Cut sheets slide down a ramp at the end of a cutting table. The ramp needs a sloping member along each side, 80 a year in all.

The datum is the floor and the inner face of the ramp's front cross tube.
- The front cross tube is 66.7 mm square, with its top at 188.7 mm.
- The rear cross tube has the same section. Its near face is 1561.7 mm behind the datum face and its top is at 573 mm.
- The member joins the two faces, with its upper side flush with both tops.
- Sheets normally run on bars between the two members. If one comes down askew, a corner may rest here: take 3.7 kN at mid-length.
- Sharp sheet edges scrape along it. Indoors, painted.

The two tops differ by 384.3 mm over 1561.7 mm, a slope of 13.8 degrees. Both cross tubes have upright faces, so both ends of this piece are mitred by that angle and stand plumb once it is tilted. Two parallel saw cuts, 1608 mm apart along the tube, make the whole part.

The section is the cross tubes' own, 66.7 mm square, in S235 with a 3 mm wall. One stock size then serves the frame and the welds meet on equal widths. Cut on the slant, the end is 68.7 mm tall and hangs only 2 mm below the cross tube.

As a simple beam, 3.7 kN at the middle gives 1.44 kN m. On a section modulus of 15,000 mm³ that is 96 MPa, against a yield of 235. A closed tube also gives a sliding sheet a smooth top with round corners, where an angle or channel would offer an edge.

The part in CadQuery (millimetres):

```python
"""Ramp slope, drawn level along y before it is tilted: the origin is the middle of the tube's axis, and +y is the rear, upper end."""

import math
import cadquery as cq

RAMP_BACK = -85
RAMP_FRONT = -1780
RAMP_TOP = 573
RAMP_LEG = 122
RAMP_TUBE = 66.675
RAMP_WALL = 3
RAMP_RUN = RAMP_BACK - RAMP_FRONT - 2 * RAMP_TUBE
RAMP_RISE = RAMP_TOP - RAMP_LEG - RAMP_TUBE
RAMP_SLOPE = math.degrees(math.atan2(RAMP_RISE, RAMP_RUN))


def box_section(w, h, wall, length):
    outer = cq.Workplane("XY").box(w, length, h).edges("|Y").fillet(1.5 * wall)
    inner = cq.Workplane("XY").box(w - 2 * wall, length, h - 2 * wall).edges("|Y").fillet(0.5 * wall)
    return outer.cut(inner)


def slope_length(slope):
    return RAMP_RUN / math.cos(math.radians(slope))


size = RAMP_TUBE
wall = RAMP_WALL
slope = RAMP_SLOPE

half, lean = slope_length(slope) / 2, size * math.tan(math.radians(slope))
ends = (
    cq.Workplane("YZ")
    .polyline([(-half - lean, -size), (half - lean, -size), (half + lean, size), (-half + lean, size)])
    .close()
    .extrude(size, both=True)
)
tube = box_section(size, size, wall, 2 * (half + size)).intersect(ends)

result = tube
```
